At the front of a small crawler, the rubber track turns back over a free-running wheel. Please design that wheel.

All widths are centred on the track's middle plane.

- The track's inner face must run at 90 mm radius.
- It has two rows of guide lugs, 20 mm high, with 28 mm between the rows.
- The wheel turns on a fixed 20 mm axle, whose 25 mm collar is 31.8 mm long. Two 6204 bearings (20 x 47 x 14) sit against the collar, and a 20 x 47 x 7 lip seal goes outside each.
- The fork's cheeks leave 86 mm.
- Radial load up to 7.3 kN, when reversing at peak pull; about 120 r/min.
- Mud, grit and wash water.
- Quantity: 600 a year.

Running between the two rows of lugs, one disc both carries and guides the track. It is 26 mm wide in the 28 mm gap, 1 mm free on each side, and 180 mm across.

The shape is a rim, a web and a long hub, which sand casting in iron gives with little waste at 600 a year. Only the running surfaces, the bore and the hub's ends need turning; as cast, the hub's length could vary by as much as its 1 mm of room at each cheek. The web is 12 mm thick under a rim about 14 mm deep, and the hub tapers from 70 to 66 mm, which helps it out of the sand.

The hub is 84 mm long, 1 mm clear of each cheek, to house both bearings and seals. Each bearing is pressed into a 46.98 mm seat from its own end, against a shoulder 16 mm from the middle, and a circlip holds it. The outer rings turn under load, so they need the tight fit. Nearly 9 mm of iron stays over the circlip's groove.

The part in OpenSCAD (millimetres):

```openscad
// Idler.

$fn = 180;

LEAD = 1;  // chamfer at the mouths of the bearing seats
WHEEL_W = 84;
HUB_R = 34;
DISC_W = 26;
IDLER_R = 90;
IDLER_WEB = 12;
B6204 = [20, 47, 14];
SEAT = 46.98;
BORE_STEP = 3;
CIRCLIP = [49.5, 1.75, 1.85];  // DIN 472: groove, ring, slot
AXLE_SHOULDER = 16;
ARC_STEPS = 16;

function xy(c) = [c[0], c[1]];
function unit(v) = v / norm(v);

// The points of an arc of radius r that rounds corner p between a and b.
function arc(a, p, b, r) =
    let (
        u = unit(a - p),
        v = unit(b - p),
        h = acos(u * v) / 2,
        centre = p + unit(u + v) * r / sin(h),
        from = p + u * r / tan(h) - centre,
        start = atan2(from[1], from[0]),
        sweep = -sign(cross(u, v)) * (180 - 2 * h)
    )
    [for (i = [0 : ARC_STEPS])
        let (t = start + sweep * i / ARC_STEPS)
        centre + r * [cos(t), sin(t)]];

// The face within corners [u, v], or [u, v, radius].
module outline(corners) {
    n = len(corners);
    polygon([for (i = [0 : n - 1])
        let (c = corners[i])
        each is_undef(c[2])
            ? [c]
            : arc(xy(corners[(i + n - 1) % n]), xy(c), xy(corners[(i + 1) % n]), c[2])]);
}

// A bearing's seat in a half section, from the bore's mouth past the circlip's groove to the shoulder.
function bearing_seat(size, seat, mouth, shoulder) =
    let (
        r = seat / 2,
        groove = CIRCLIP[0],
        slot = CIRCLIP[2],
        face = shoulder + size[2]
    )
    [
        [r + LEAD, mouth],
        [r, mouth - LEAD],
        [r, face + slot],
        [groove / 2, face + slot],
        [groove / 2, face],
        [r, face],
        [r, shoulder],
        [size[1] / 2 - BORE_STEP, shoulder]
    ];

// A roller from the upper half of its outside, with a seat for a 6204 bearing and its seal at each end.
module roller(outside) {
    half = concat(outside, bearing_seat(B6204, SEAT, WHEEL_W / 2, AXLE_SHOULDER));
    lower = [for (i = [len(half) - 1 : -1 : 0])
        let (c = half[i])
        is_undef(c[2]) ? [c[0], -c[1]] : [c[0], -c[1], c[2]]];
    rotate_extrude()
        outline(concat(half, lower));
}

radius = IDLER_R;
web = IDLER_WEB / 2;

top = WHEEL_W / 2;
rim = DISC_W / 2;
dish = [[radius - 14, rim], [radius - 18, web, 3]];
hub = [[HUB_R + 1, web, 5], [HUB_R - 1, top]];

roller(concat([[radius, rim - 2], [radius - 2, rim]], dish, hub));
```
